- Hollow shaft that turns a robot's forearm. Levels are in mm forward from the reducer's output face.
- Level 0: reducer with a 70 mm bore and eight M5 threads on an 80 mm circle. Its screws can only be driven from the front.
- Level 86 to 99: ball bearing 100 × 125 × 13, fitted from the front.
- Level 99.5 to 107.5: lip seal for a 100 mm shaft.
- Level 113: forearm with a 64 mm bore, eight M8 screws on an 84 mm circle (20, 63, 117, 160 degrees and opposite) and a 10 mm dowel 40 mm below the centre.
- A 55 mm tube is pressed into the front and runs back through the shaft. It goes in from the rear, and its pressed end is 54.45 mm over a length of 33 mm.
- Behind the bearing, motor leads wind round the shaft; keep it under 70 mm there. Two 7 mm and two 5 mm leads go on forward, above the centre.
- Loads: 800 N m bending, 100 N m torque.
- 1,500 a year.

The shaft is two drilled flanges joined by a thin neck. It is turned from hollow 42CrMo4 bar at about 30 HRC, and the flanges are drilled on the mill.

The neck is 66 mm outside and 57 mm inside, to leave room for the leads and pass the tube. Its section modulus is 12,500 mm³, so 800 N m gives 64 MPa, far below what this steel bears.

The rear flange takes the eight M5 screws. Six 9.5 mm holes through the front flange let a key reach them; the dowel hole and the slot for the leads serve the other two.

The bearing seat is 100.02 mm and ends at a 106 mm collar. The seal track in front of it is 99.9 mm, so the bearing slides over it without scoring. The track is hardened and ground, with a 30 degree cone that opens the seal's lip. A 64 mm spigot centres the forearm.

CAD program (CadQuery, mm):

```python
"""Roll shaft. Its axis is z, with the front toward +z and up toward +y; the brief's level 0 is at z = 184."""

import math
import cadquery as cq

LEAD = 0.5  # lead-in chamfer
PLAY = 0.04
TIGHT = 0.02  # bearing journals and gear hubs
SEAL_LEAD = (4.6, 4)  # the 30 degree cone that opens a seal's lip: on the diameter, long
PITCH = {3: 0.5, 4: 0.7, 5: 0.8, 6: 1, 8: 1.25, 10: 1.5, 16: 2, 20: 2.5}
CLEAR = {3: 3.4, 4: 4.5, 5: 5.5, 6: 6.6, 8: 9, 10: 11, 16: 18}


def polar(r, angle, at=(0, 0)):
    return at[0] + r * math.cos(math.radians(angle)), at[1] + r * math.sin(math.radians(angle))


def ring(d, count, start=0, at=(0, 0)):
    return [polar(d / 2, start + 360 * k / count, at) for k in range(count)]


def turned(profile):
    """Revolves (diameter, level) about z."""
    return cq.Workplane("XZ").polyline([(d / 2, z) for d, z in profile]).close().revolve(360, (0, 0), (0, 1))


def tapped(d, depth):
    """The tool of a blind tapped hole, with its mouth on z = 0."""
    drill = round(d - PITCH[d] + 0.01, 1)
    drilled = depth + 3 * PITCH[d]
    return turned([(0, 0), (d, 0), (d, -depth), (drill, -depth), (drill, -drilled),
                   (0, -drilled - drill / 2 * math.tan(math.radians(20)))])


ROLL_CIRCLE = 80
ROLL_OUTPUT = (70, 100, 22, 44)  # bore, diameter, from, to
ROLL_SPOTS = ring(ROLL_CIRCLE, 8)
BARREL_REAR = 140
BARREL_FRONT = 295
ROLL_BEARING, ROLL_BEARING_AT = (100, 125, 13), BARREL_FRONT - 25  # 6820
ROLL_SEAL = (99.9, 130, 8)  # its track is 100 h11, and the bearing passes over it
LINER_D = 55
LINER_SEAT = 54.4
FORK_ROOT = 297
SHAFT_REAR, ROLL_SPIGOT = BARREL_REAR + ROLL_OUTPUT[3], 64
ROOT_SPOTS = [polar(42, half + angle) for half in (0, 180) for angle in (63, 117, 20, 160)]
LEAD_WAY, ROLL_DOWEL = (0, ROLL_CIRCLE / 2), (0, -ROLL_CIRCLE / 2)
SHAFT_WAIST = (66, SHAFT_REAR + 10, ROLL_BEARING_AT - 4)  # diameter, from, to
ACCESS_SPOTS = [spot for spot in ROLL_SPOTS if abs(spot[0]) > 1]

journal, seat, pilot, spigot = ROLL_BEARING[0] + TIGHT, ROLL_BEARING_AT, ROLL_OUTPUT[0] - PLAY, ROLL_SPIGOT - PLAY
rear, front, track, (waist, start, end) = SHAFT_REAR - 3, FORK_ROOT + 4, ROLL_SEAL[0], SHAFT_WAIST

shaft = turned([
    (LINER_D + 2, rear), (pilot - 1, rear), (pilot, rear + LEAD), (pilot, SHAFT_REAR),
    (96, SHAFT_REAR), (96, start), (waist, start), (waist, end), (106, end), (106, seat),
    (journal, seat), (journal, seat + ROLL_BEARING[2]), (track, seat + ROLL_BEARING[2] + LEAD),
    (track, FORK_ROOT - SEAL_LEAD[1]), (track - SEAL_LEAD[0], FORK_ROOT),
    (spigot, FORK_ROOT), (spigot, front - LEAD), (spigot - 1, front),
    (LINER_SEAT + 1, front), (LINER_SEAT, front - 1), (LINER_SEAT, front - 32), (LINER_D + 2, front - 35),
])

# taps
tap = tapped(8, 15)
for x, y in ROOT_SPOTS:
    shaft = shaft.cut(tap.translate((x, y, FORK_ROOT)))

# access holes, lead way and dowel, through the front flange
root = cq.Workplane("XY", origin=(0, 0, FORK_ROOT))
shaft = (
    shaft
    .cut(root.pushPoints(ACCESS_SPOTS).circle(9.5 / 2).extrude(-32))
    .cut(root.center(*LEAD_WAY).slot2D(10 + 13, 13).extrude(-32))
    .cut(root.center(*ROLL_DOWEL).circle(10 / 2).extrude(-32))
)

# clearance holes, through the rear flange
shaft = shaft.cut(
    cq.Workplane("XY", origin=(0, 0, SHAFT_REAR)).pushPoints(ROLL_SPOTS).circle(CLEAR[5] / 2).extrude(11)
)

result = shaft
```
